- A push rod in miniature: it passes a piezo bender's sideways stroke to the crank of a panning camera. Two of these layers stiffen one film, 0.008 mm thick with a modulus of 4 GPa, which runs on past both ends as hinges.
- The two hinge axes are vertical and 0.7 mm apart.
- The hinge at the bender turns up to 13°, the one at the crank up to 25°.
- The film may strain by 1.2% at most, and the crank hinge may resist with 0.001 N mm at most at 25°.
- Force: 0.067 N, push and pull.
- The sandwich with adhesive is 0.2 mm thick. The neighbouring links keep the same distance from each axis as this part.
- 20 a year.

With the axes fixed, the open question is how much film to leave bare. At 25° a gap of 0.2 mm strains it by 0.004 x 0.44 / 0.2 = 0.9%, inside the limit. Half of each gap comes off this part, so the skin is 0.5 mm wide.

Height is a compromise. More height helps the bare film against buckling but stiffens the hinge. At 2 mm the push gives 0.067 / (2 x 0.008) = 4 MPa, which is little, and the crank hinge resists with about 0.00075 N mm at 25°. Buckling is the nearer limit: the part can shift sideways between its two hinges, so straight film gives way at π² x 4000 x (2 x 0.008³ / 12) / 0.2² = 0.084 N, only 1.25 times the push. Film that is already bent bears less, and how much is still to be tried on a sample.

The skin itself hardly works: two layers of 0.08 mm carry the force at 0.2 MPa. Phenolic laminate of that thickness leaves room for adhesive in the sandwich. The shape is a plain rectangle, too small to place by hand, so it is laser-cut in a sheet with its neighbours and bonded before they are cut free.

The model, in build123d:

```python
"""Coupler skin, lying flat: Y is up in use, along the hinge axes, and X counts from the middle of the spine of the arm that carries the bender."""

from build123d import *

SKIN = 0.08
TIP_HINGE_V = 1.75
CRANK_HINGE_V = 2.45
COUPLER_H = 2
GAP = 0.2  # strains the film under 1.2% at full pan
COUPLER_FROM, COUPLER_TO = TIP_HINGE_V + GAP / 2, CRANK_HINGE_V - GAP / 2


def span(x0, x1, height, y=0):
    """Corner points of a rectangle from x0 to x1."""
    return [(x0, y - height / 2), (x1, y - height / 2), (x1, y + height / 2), (x0, y + height / 2)]


def coupler_sketch():
    with BuildSketch() as outline:
        Polygon(*span(COUPLER_FROM, COUPLER_TO, COUPLER_H), align=None)
    return outline.sketch


outline = coupler_sketch()
thickness = SKIN

with BuildPart() as layer:
    extrude(outline, amount=thickness)

result = layer.part
```
